Each drive wheel of a ward robot shows through an arch in its round base. Clothes and fingers must be kept off the top of the tyre, and the arch's sheet edge shielded. Ten a year, white, wiped daily.

Measure from the robot's vertical axis and from the axle, 106 mm above the floor. The base panel is 1 mm sheet with an outside radius of 245. The arch's edge is 113 above the axle at the top, and 91 at 82 mm ahead and behind. It runs on down to 125 ahead and behind at the axle's height, then straight to the panel's foot, 39 below the axle. The tyre is 216 in diameter and 25 wide, its middle 222 out; it rises 10 mm on its suspension, and moves 6 forward as it does. Two 3.4 mm holes in the panel, 113 above the axle and 37 to each side, take 2.9 x 9.5 screws from inside. Nothing may stand out beyond 290.

This is a thick arched brow whose back fits a cylinder. Cut from solid it would be mostly waste, and ten a year pay for no mould, so I print it in PA12, then fill and paint it for wiping.

The arch has a radius of 123 mm and spans 44° to each side of the top. It is 8.5 mm thick, which gives the two screws something to bite in. It reaches 264 mm out, 19 beyond the panel at the top, with its outer edge rounded by 3 mm. At the top 1.5 mm of sheet shows below it, and the guard overhangs that edge. The back is cut to a radius of 245.15, which leaves room for both coats of paint.

Toward its ends the guard reaches in over the tyre, because the panel curves away. There I thin it to a lip of 1.5 mm, up to 236.5 out, 2 mm past the tyre's side. That leaves a radius of 121.5 for the tyre to rise in. The lip is fragile, and I accept that.

The guard shields only the top of the arch. Below each of its ends it would leave about 140 mm of sheet edge bare, down to the panel's foot. So both lengths get a push-on rubber edge trim for 1 mm sheet, fitted after painting, from the guard's end down. I choose one that stands no more than 2 mm into the arch, because the risen tyre comes within about 3 mm of the edge. That leaves the tyre about 1 mm. Behind the wheel a screw tab of the chassis lies against the panel's inside, 4 mm from the edge and up to 17 above the foot. Over the lowest 20 mm there, the trim's inner leg is cut down to 3 mm and glued. The trim is bought by length and cut at assembly, so the model below has only the guard.

The part in CadQuery (millimetres):

```python
"""Wheel guard.

x points out from the robot's vertical axis, and z up from the floor. The axle lies at z = 106, the loaded radius of the 216 mm tyre.
"""

import math
import cadquery as cq


def sin(degrees):
    return math.sin(math.radians(degrees))


def cos(degrees):
    return math.cos(math.radians(degrees))


def polar(r, degrees):
    return (r * cos(degrees), r * sin(degrees))


def both(half):
    return (-half, half)


BASE_R = 245
WHEEL_D, WHEEL_W, WHEEL_X = 216 - 4, 25, 222
AXLE_Z = WHEEL_D / 2
GUARD_LIP = 1.5
GUARD_R, GUARD_T, GUARD_X, GUARD_SPAN = 123, 8.5, 264, 44  # below its ends a push-on rubber trim shields the arch's edge
PILOT = {2.2: 1.7, 2.9: 2.3, 3.5: 2.7, 4.2: 3.3}  # holes for thread-forming screws
FAR = 1000


def round_from_front(r, degrees):
    return polar(r, degrees - 90)


GUARD_SCREWS = [polar(GUARD_R - GUARD_T / 2, 90 + a) for a in both(18)]  # y and z from the axle


def on_panel(degrees, z):
    """On the outside of a panel, with z pointing out."""
    return cq.Plane(
        origin=(*round_from_front(BASE_R, degrees), z),
        xDir=(0, 0, 1),
        normal=(*round_from_front(1, degrees), 0),
    )


GUARD_FIXINGS = [(90 + math.degrees(math.asin(y / BASE_R)), AXLE_Z + z) for y, z in GUARD_SCREWS]


def across_axle(x):
    """A workplane across the axle, with y and z measured from it."""
    return cq.Workplane("YZ", origin=(x, 0, AXLE_Z))


guard = across_axle(200).circle(GUARD_R).extrude(GUARD_X - 200).faces(">X").edges().fillet(3)
guard = guard.cut(across_axle(190).circle(GUARD_R - GUARD_T).extrude(110))
guard = guard.cut(
    across_axle(190).circle(GUARD_R - GUARD_LIP).extrude(WHEEL_X + WHEEL_W / 2 + 2 - 190)  # room for the tyre to rise
)
guard = guard.intersect(
    across_axle(190)
    .polyline([
        (0, 0),
        (300 * sin(GUARD_SPAN), 300 * cos(GUARD_SPAN)),
        (-300 * sin(GUARD_SPAN), 300 * cos(GUARD_SPAN)),
    ])
    .close()
    .extrude(110)
)
guard = guard.cut(cq.Workplane("XY").circle(BASE_R + 0.3 / 2).extrude(FAR))  # with room for both coats of paint
for place in GUARD_FIXINGS:
    guard = guard.cut(
        cq.Workplane(on_panel(*place)).workplane(offset=-1).circle(PILOT[2.9] / 2).extrude(11)
    )

result = guard
```
